- Job: blunt pressure spikes at the inlet of a hydraulic pressure gauge, and limit the oil that escapes if the gauge's tube bursts.
- Datum: the inlet's end face. From there a round recess, 7 mm across, runs 3 mm deep; an M5 x 0.8 thread follows to 14 mm, then a 4.2 mm bore.
- Nothing may stand out of the end face.
- Mineral oil at up to 207 bar, with 25% overload; -20 to 60 °C.
- Flow into a burst tube at 207 bar: at most 60 ml/s. The passage should be no finer than 0.3 mm, or dirt blocks it.
- Fitted and removed from the inlet with a common tool.
- 60,000 a year.

A 0.6 mm hole passes about 0.7 x 218 m/s x 0.28 mm² = 43 ml/s, inside the limit and twice the finest size allowed. Below its slot the screw is 9.5 mm long, so a plain hole would be almost 16 diameters deep. I drill a 2.5 mm cup from the inner end first, which leaves a fine hole about 2 mm long.

The body is an M5 screw, 8 mm under a 6.5 x 2.5 mm head, so the head sits 0.5 mm below the end face. If the hole blocks in a sudden rise, 207 bar pushes the head inward with 690 N. Its ring of contact carries that at about 51 MPa, which brass stands.

At this volume I head the blank from C260 wire, cut the 1 mm slot, roll the thread and then drill. The 1.2 mm neck under the head gives the rolled thread its run-out.

CAD program (CadQuery, mm):

```python
"""Restrictor. z = 0 is the head's underside, which seats 3 mm inside the inlet's end face; z points out of the inlet."""

from math import radians, tan
import cadquery as cq

INLET_D = 7
M5_PITCH = 0.8
RESTRICTOR_D, RESTRICTOR_L, RESTRICTOR_HEAD, RUN_OUT, SLOT = 5, 8, (6.5, 2.5), 1.2, 1
ORIFICE_D, CUP_D, CUP_L = 0.6, 2.5, 7
EDGE = 0.2


def drilled(d, depth):
    """The room that a 140 degree drill leaves above z = 0."""
    return (
        cq.Workplane("XZ")
        .polyline([(0, 0), (0, depth + d / 2 * tan(radians(20))), (d / 2, depth), (d / 2, 0)])
        .close()
        .revolve(360, (0, 0, 0), (0, 1, 0))
    )


neck = RESTRICTOR_D - 0.65 * M5_PITCH
head_d, head_l = RESTRICTOR_HEAD

tenon = cq.Workplane("XY", origin=(0, 0, -RESTRICTOR_L)).circle(RESTRICTOR_D / 2).extrude(RESTRICTOR_L - RUN_OUT)
run_out = cq.Workplane("XY", origin=(0, 0, -RUN_OUT)).circle(neck / 2).extrude(RUN_OUT)
head = cq.Workplane("XY").circle(head_d / 2).extrude(head_l)

slot = cq.Workplane("XY", origin=(0, 0, head_l)).box(INLET_D, SLOT, 2 * SLOT)
cup = drilled(CUP_D, CUP_L).translate((0, 0, -RESTRICTOR_L))
orifice = cq.Workplane("XY").circle(ORIFICE_D / 2).extrude(2 * RESTRICTOR_L, both=True)

result = (
    tenon.union(run_out)
    .union(head)
    .faces("<Z or >Z")
    .edges()
    .fillet(EDGE)
    .cut(slot)
    .cut(cup)
    .cut(orifice)
)
```
